Insulates one end of a stator tooth and shapes the coil wound on it. The tooth lies along +x from the motor's axis; the iron's end face is z = 0, and the iron is 80 long.
- Tooth: 8.5 wide, free from radius 40 to 54; twelve teeth, 30° apart. The slot's back corners lie at radius 55.2.
- A 0.2 mm insulating film already lines each slot over its full length, and at the slot's back it stands 3 mm out of the iron, behind the coils. This part goes over it from the end, and a matching part comes from the other end.
- Coil: 42 turns of wire, 1.12 over the enamel, in up to nine rows and six layers.
- The winding needle needs 3 mm between neighbouring bobbins.
- Height free above the iron: 7.8 inside radius 43, 11 from there to radius 44, 15 beyond.
- 220 V class, flame-retardant, 125 °C.
- 240,000 a year.

Thin walls, insulation and heat together point to a flame-retardant, glass-filled PBT, injection-moulded. It parts at the face that lies on the iron, so the skirts draw one way and the cheeks the other.

Two channel-shaped skirts run 32 mm into the slots. They start 1.5 mm thick and taper by half a degree a face to about 0.9 mm. Longer ones would end thinner still. The 16 mm left bare in the middle is covered by the slot film.

Between the cheeks there are 10.5 mm, room for nine rows at 1.12 mm. The bridge over the tooth is 2.5 mm high, with 2 mm radii so that the wire bends gently. The inner cheek stands 7 mm high, under the 7.8 mm limit, and the outer one 9 mm. The inner cheek and the skirts' inner walls reach 18.4 mm across. Measured straight across the slot, that leaves the needle 2 × 1.585 × cos 15° = 3.06 mm. At 18.6 mm it would have 2 × 1.5 × cos 15° = 2.9 mm, 0.1 mm too little. The needle passes the matching part as well, so its designer is asked for the same 18.4 mm.

The part in CadQuery (millimetres):

```python
"""Front bobbin. Half a bobbin, on the tooth along +x: it is pushed on from the stack's end, z = 0."""

from math import hypot, radians, sqrt, tan
import cadquery as cq

DRAFT = 1
TEETH = 12
TOOTH_W = 8.5
SHOE_R = 40
YOKE_R = 54
SLOT_BACK_R = 55.2
LINER_T = 0.2
LINER_R = 0.3
BOBBIN_WALL, BOBBIN_PLAY, BOBBIN_DRAFT, SKIRT_L, SKIRT_R, NEEDLE_GAP = 1.5, LINER_T + 0.05, 0.5, 32, 0.6, 3.17  # the skirts lap over the liners; the gap is 3.06 straight across the slot
BRIDGE_H, BRIDGE_R, CHEEK_R, INNER_CHEEK_H, OUTER_CHEEK_H, OUTER_CHEEK_W = 2.5, 2, 0.4, 7, 9, 20
COIL_R = (SHOE_R + YOKE_R) / 2


def lean(depth, angle=DRAFT):
    return depth * tan(radians(angle))


def outline(points, z=0):
    """A closed wire at height z through corners (x, y), or (x, y, radius) where a corner is rounded."""
    face = cq.Face.makeFromWires(cq.Wire.makePolygon([cq.Vector(p[0], p[1], z) for p in points], close=True))
    for radius in sorted({p[2] for p in points if len(p) > 2}):
        spots = [p for p in points if p[2:] == (radius,)]
        face = face.fillet2D(radius, [v for v in face.Vertices() if any(hypot(v.X - p[0], v.Y - p[1]) < 1e-4 for p in spots)])
    return face.outerWire()


BOBBIN_IN, BOBBIN_OUT, BOBBIN_SIDE = SHOE_R + BOBBIN_PLAY, YOKE_R - BOBBIN_PLAY, TOOTH_W / 2 + BOBBIN_PLAY


def cheek_reach(r):
    """Half the width at x = r: up to half the needle's gap from the slot's middle, measured square to the tooth, or to the slot's back corner if that is nearer."""
    return min(lean(r, 180 / TEETH) - NEEDLE_GAP / 2, sqrt(SLOT_BACK_R ** 2 - YOKE_R ** 2))


def skirt_corners(thin):
    """The channel that carries a coil's side in half a slot; thin comes off each of its faces."""
    a, b, t, w = BOBBIN_IN + thin, BOBBIN_OUT - thin, BOBBIN_SIDE + thin, BOBBIN_WALL - 2 * thin
    inner, outer = cheek_reach(BOBBIN_IN) - thin, cheek_reach(BOBBIN_OUT - BOBBIN_WALL) - thin
    return ((a, inner), (a, t), (b, t, LINER_R), (b, outer), (b - w, outer), (b - w, t + w, SKIRT_R), (a + w, t + w, SKIRT_R), (a + w, inner))


bobbin = (
    cq.Workplane("XY", origin=(COIL_R, 0, 0))
    .rect(BOBBIN_OUT - BOBBIN_IN - BOBBIN_WALL, 2 * (BOBBIN_SIDE + BOBBIN_WALL))
    .extrude(BRIDGE_H)
    .faces(">Z").edges("|X").fillet(BRIDGE_R)
)
for r, width, height in ((BOBBIN_IN, 2 * cheek_reach(BOBBIN_IN), INNER_CHEEK_H), (BOBBIN_OUT - BOBBIN_WALL, OUTER_CHEEK_W, OUTER_CHEEK_H)):
    cheek = cq.Workplane("XY", origin=(r + BOBBIN_WALL / 2, 0, 0)).rect(BOBBIN_WALL, width).extrude(height, taper=DRAFT)
    bobbin = bobbin.union(cheek)
bobbin = bobbin.edges().filter(lambda e: 0.01 < e.Center().z < BRIDGE_H + 0.01 and abs(e.Center().x - COIL_R) > 1).fillet(CHEEK_R)

skirt = cq.Workplane(obj=cq.Solid.makeLoft([outline(skirt_corners(0)), outline(skirt_corners(lean(SKIRT_L, BOBBIN_DRAFT)), -SKIRT_L)], True))

result = bobbin.union(skirt).union(skirt.mirror("XZ"))
```
